- Closes the top of an all-metal valve, guides its stem and holds its drive.
- Datum: the valve's inlet face, heights upward, valve shut.
- Body tube: 47.6 mm outside, 44.4 mm inside, ends at 124.5 mm; welded.
- Bellows round the stem: 37 mm outside, 26 mm inside, top at 118.5 mm; welded from outside. Air is inside it.
- Stem: 18 mm thick up to a shoulder at 73.5 mm, then M14. It rises 12 mm, and the shoulder ends the travel.
- Cross pin in the stem: 4 × 24 mm, at 68.5 mm. It takes 10.8 N·m.
- Drive nut: 18.2 mm across, from 88 to 119 mm. On it lies a 1.5 mm washer with two tabs, 3.8 mm wide, reaching 11.1 mm radius, which must not turn.
- Threaded gland above: M20 × 1.5, down to 120.8 mm. It takes 7.9 kN upward.
- Bakes at 200 °C; 1,000 a year.

Guide, nut and gland must share one axis, so I make lid and guide in one piece, turned from 304L, with the slots milled.

The lid is 6 mm thick. A 0.5 mm spigot of 44.1 mm centres it in the body and melts into the weld. Below it a 37 mm shoulder meets the bellows edge to edge, so the weld can be reached from outside.

The guide is 25 mm across, 0.5 mm clear of the bellows, with an 18.15 mm bore. Two 4.3 mm slots, open at the bottom, let the pin in and take its torque: 512 N on each end, or 44 MPa. They end 1.15 mm beyond the pin's travel, so the stem's shoulder stops first, on a 2.5 mm web at 85.5 mm. The nut rests on the web's other side, which squeezes the web rather than bending it.

The gland's 7.9 kN shears about 6.2 mm of thread at 31 MPa, with the two washer keyways taken off.

The part in OpenSCAD (millimetres):

```openscad
// Bonnet.

$fn = 96;

BODY_D = 47.6;  // 1 7/8 inch tube; the heads of the inlet's bolts pass it
BODY_ROUND = 2;
BONNET_Z = 124.5;
TOP_Z = 130.5;
BONNET_SUNK = 6;
SPIGOT_D = 44.1;  // centres the tube and melts into its butt seam, which leaves no crevice
SPIGOT_L = 0.5;
BELLOWS_D = 37;
CUFF_D = 25.9;
CUFF_L = 1;
STEM_SHOULDER_Z = 73.5;
LIFT = 12;
CROSS_PIN_Z = 68.5;
SLOT_W = 4.3;
GUIDE_D = 25;
GUIDE_BORE = 18.15;
GUIDE_Z = 64.5;
WEB_HOLE = 14.5;
DRIVE_Z = 88;
DRIVE_L = 31;
DRIVE_BORE = 18.4;
THRUST_T = 1.5;
END_PLAY = 0.3;
THRUST_TAB_W = 3.8;
THRUST_TAB_R = 9.2;
THRUST_PLAY = 0.2;
GLAND_THREAD = 20;
GLAND_PITCH = 1.5;
SLOT_END_Z = CROSS_PIN_Z + LIFT + 1;
GLAND_Z = DRIVE_Z + DRIVE_L + THRUST_T + END_PLAY;

under = BONNET_Z - BONNET_SUNK;
eps = 0.01;

module bore(d, z0, z1) {
    translate([0, 0, z0]) cylinder(d = d, h = z1 - z0);
}

// A slot along x, with its length taken between the centres of its ends.
module slot(length, w) {
    hull()
        for (x = [-length / 2, length / 2])
            translate([x, 0]) circle(d = w);
}

module body() {
    rotate_extrude()
        polygon(concat(
            [
                [0, GUIDE_Z],
                [GUIDE_D / 2, GUIDE_Z],
                [GUIDE_D / 2, under - CUFF_L],
                [CUFF_D / 2, under - CUFF_L],
                [CUFF_D / 2, under],
                [BELLOWS_D / 2, under],  // the bellows' last crest is welded to this edge, from outside
                [BELLOWS_D / 2, BONNET_Z - SPIGOT_L],
                [SPIGOT_D / 2, BONNET_Z - SPIGOT_L],
                [SPIGOT_D / 2, BONNET_Z],
                [BODY_D / 2, BONNET_Z]
            ],
            [for (a = [0 : 5 : 90])
                [BODY_D / 2 - BODY_ROUND + BODY_ROUND * cos(a),
                 TOP_Z - BODY_ROUND + BODY_ROUND * sin(a)]],
            [[0, TOP_Z]]
        ));
}

module bonnet() {
    difference() {
        body();
        bore(GUIDE_BORE, GUIDE_Z - eps, STEM_SHOULDER_Z + LIFT);
        bore(WEB_HOLE, GUIDE_Z - eps, TOP_Z + eps);
        bore(DRIVE_BORE, DRIVE_Z, TOP_Z + eps);
        bore(GLAND_THREAD, GLAND_Z - 2 * GLAND_PITCH, TOP_Z + eps);

        // slot for the cross pin
        rotate([90, 0, 90])
            linear_extrude(2 * GUIDE_D, center = true)
                translate([0, GUIDE_Z]) rotate(90)
                    slot(2 * (SLOT_END_Z - GUIDE_Z), SLOT_W);

        // keyways for the thrust washer
        translate([0, 0, DRIVE_Z + DRIVE_L - END_PLAY])
            linear_extrude(TOP_Z - (DRIVE_Z + DRIVE_L - END_PLAY) + eps)
                slot(2 * (THRUST_TAB_R + THRUST_PLAY), THRUST_TAB_W + THRUST_PLAY);
    }
}

bonnet();
```
